We need the rear half of a measuring manikin's hollow torso, 120 a year. Datum: table top, mid-plane y = 0, y to the rear.

- The front half meets it at y = 0. Shared outline: half width 198 at z = 10, 203 at z = 180, 196 at z = 390; shoulders slope 16 degrees; corners rounded 48 below, 54 above.
- A harness lies on the back, which is upright at y = 92 and leans forward 17 degrees above z = 278.
- Behind the seam lie bonded strips 28 wide, centred on it. At the shoulders, tongues of the same width lie there too: they locate the shoulder block, which is bonded in and carries the neck.
- A 110 mm neck ring turns above a plane through z = 435 that leans 8.5 degrees forward.
- In the floor, a rail 270 long hooks round an edge at y = 49.
- Foot pegs of 7.7 stand at x = ±168, y = 67.
- A connector panel of 168 x 84 is centred at z = 108, with M4 screws at ±76, ±34. Parts behind it fill 128 x 48.

It must look smooth.

The outside has to be smooth and the inside only has to hold things, so I form ABS sheet in a hollow tool with the skin against the tool. At 120 a year that tool is affordable. The wall comes out at about 6.8 mm, with 3 degrees of draft and a 40 mm radius round the back, which lets the sheet stretch without thin corners.

The inner face is free and not accurate, so every seat is routed. Along the seam a rebate 14.2 mm wide leaves 5 mm of wall at the joint and 4.3 mm at its far edge, because it is cut straight and the skin has draft. The joining strips lie true in it. The neck is cut 1 mm below the ring's plane so that the ring never rubs.

The panel window is 140 x 56 with 11 mm corners: it clears the parts behind and leaves the panel 14 mm of overlap all round. Four 5.6 mm holes take M4 heat-set inserts, with 10 mm of plastic between hole and window. The floor is cut back to y = 49 for the rail, and 8 mm holes locate the foot pegs.

The part in build123d (millimetres):

```python
"""Rear shell."""

import functools
import math
from build123d import *

TORSO_BOTTOM, TORSO_DEPTH, TORSO_WALL = 10, 184, 6.8
TORSO_SIDE = ((198, TORSO_BOTTOM), (203, 180), (196, 390))  # the bowed flank: half width, height
HIP_R, SHOULDER_R, EDGE_R, TORSO_DRAFT = 48, 54, 40, 3
SHOULDER_SLOPE = 16
CREASE_Z, CREASE_R, CHEST_SLOPE = 278, 48, 17  # the back has the same slope
NECK_D, NECK_FLARE, NECK_BLEND = 112, 11, 25
CHEST_INSERTS = ((-100, 239), (0, 239), (100, 239), (0, 107))  # M4, for accessories
HATCH_W, HATCH_D, HATCH_R = 280, 98, 5  # opening for the base plate
GLUE = 0.2
LAP_W = 28
REBATE_WALL = 5  # is left along the seam, where lap strips and shoulder block lie in a routed rebate
RAIL_TOP = 30
FOOT_X = 168
FOOT_Y = 67
PEG_HOLE_D = 8
PEG_TOP = 22
PANEL_Z = 108
WINDOW_W, WINDOW_H, WINDOW_R = 140, 56, 11
PANEL_SCREWS = [(x, y) for x in (-76, 76) for y in (-34, 34)]
SEAT_Z = 435
WEDGE = 8.5
SEAT_GAP = 1
INSERT_D = {3: 4, 4: 5.6, 5: 6.4}
RUBBER_FOOT_H = 8  # height
UP = (Align.CENTER, Align.CENTER, Align.MIN)
SIDES = (-1, 1)


def cos(degrees):
    return math.cos(math.radians(degrees))


def tan(degrees):
    return math.tan(math.radians(degrees))


def across_y(y):
    """The plane at that y, with x to the right and height upward; its normal looks to the front."""
    return Plane.XZ.offset(-y)


SKIN_Y = TORSO_DEPTH / 2
APEX_Z = TORSO_SIDE[2][1] + TORSO_SIDE[2][0] * tan(SHOULDER_SLOPE)
SEAT = Pos(0, 0, SEAT_Z) * Rot(WEDGE, 0, 0)
FEET = [(x * FOOT_X, y * FOOT_Y) for x in SIDES for y in SIDES]
PANEL = Plane((0, SKIN_Y, PANEL_Z), x_dir=(-1, 0, 0), z_dir=(0, 1, 0))


@functools.cache
def torso_outline(inset):
    """The torso seen from the front, at its seam."""
    hip, waist, shoulder = TORSO_SIDE
    with BuildSketch() as outline:
        with BuildLine():
            Line((0, TORSO_BOTTOM), hip)
            ThreePointArc(hip, waist, shoulder)
            Line(shoulder, (0, APEX_Z))
            mirror(about=Plane.YZ)
        make_face()
        corners = outline.vertices().filter_by(lambda v: abs(v.X) > 1).group_by(Axis.Y)
        fillet(corners[0], HIP_R)
        fillet(outline.vertices().filter_by(lambda v: abs(v.Y - shoulder[1]) < 1), SHOULDER_R)
        fillet(outline.vertices().sort_by(Axis.Y)[-1], SHOULDER_R)
        if inset:
            offset(amount=-inset)
    return Plane.XZ * outline.sketch


@functools.cache
def torso_half(side, inset=0):
    """The front (-1) or rear (1) half as a solid, that far inside the skin; the neck runs on past its seat."""
    lean, top = 200 * tan(CHEST_SLOPE), CREASE_Z + 200
    with BuildPart() as half:
        extrude(torso_outline(inset), amount=SKIN_Y + 8, taper=TORSO_DRAFT, dir=(0, side, 0))
        with BuildSketch(Plane.YZ) as flank:
            Polygon((-SKIN_Y, -20), (SKIN_Y, -20), (SKIN_Y, CREASE_Z), (SKIN_Y - lean, top), (lean - SKIN_Y, top), (-SKIN_Y, CREASE_Z), align=None)
            fillet(flank.vertices().group_by(Axis.Y)[1], CREASE_R)
            if inset:
                offset(amount=-inset)
        extrude(amount=230, both=True, mode=Mode.INTERSECT)
        rim = half.edges().filter_by(lambda e: min(abs(v.Y) for v in e.vertices()) > 20)
        fillet(rim.filter_by(lambda e: abs(e.center().X) > 1 or abs(e.center().Z - CREASE_Z) > 20), EDGE_R - inset)
        with BuildPart(mode=Mode.PRIVATE) as neck:
            radius, below, above = NECK_D / 2 - inset / cos(NECK_FLARE), SEAT_Z - CREASE_Z, 45
            with Locations((0, NECK_D / 2 * tan(NECK_FLARE) * tan(WEDGE), CREASE_Z)):  # set back, so that it is centred on the leaning seat
                Cone(radius + below * tan(NECK_FLARE), radius - above * tan(NECK_FLARE), below + above, align=UP)
            split(bisect_by=Plane.XZ, keep=Keep.TOP if side < 0 else Keep.BOTTOM)
        add(neck.part)
        fillet(half.edges(Select.NEW).filter_by(lambda e: abs(e.center().Y) > 1), NECK_BLEND + inset)
    return half.part


side = 1

with BuildPart() as shell:
    add(torso_half(side))
    add(torso_half(side, TORSO_WALL), mode=Mode.SUBTRACT)
    split(bisect_by=Plane(SEAT).offset(-SEAT_GAP), keep=Keep.BOTTOM)
    extrude(torso_outline(REBATE_WALL), amount=LAP_W / 2 + GLUE, both=True, mode=Mode.SUBTRACT)
    with BuildSketch():
        RectangleRounded(HATCH_W, HATCH_D, HATCH_R)
    extrude(amount=RAIL_TOP, mode=Mode.SUBTRACT)
    with Locations(*[(x, y) for x, y in FEET if y * side > 0]):
        Cylinder(PEG_HOLE_D / 2, RUBBER_FOOT_H + PEG_TOP + 5, align=UP, mode=Mode.SUBTRACT)
    if side < 0:
        with Locations(across_y(-SKIN_Y)), Locations(*CHEST_INSERTS):
            Hole(INSERT_D[4] / 2, TORSO_WALL + 1)
    else:
        with BuildSketch(PANEL):
            RectangleRounded(WINDOW_W, WINDOW_H, WINDOW_R)
            with Locations(*PANEL_SCREWS):
                Circle(INSERT_D[4] / 2)
        extrude(amount=-TORSO_WALL - 1, mode=Mode.SUBTRACT)

result = shell.part
```
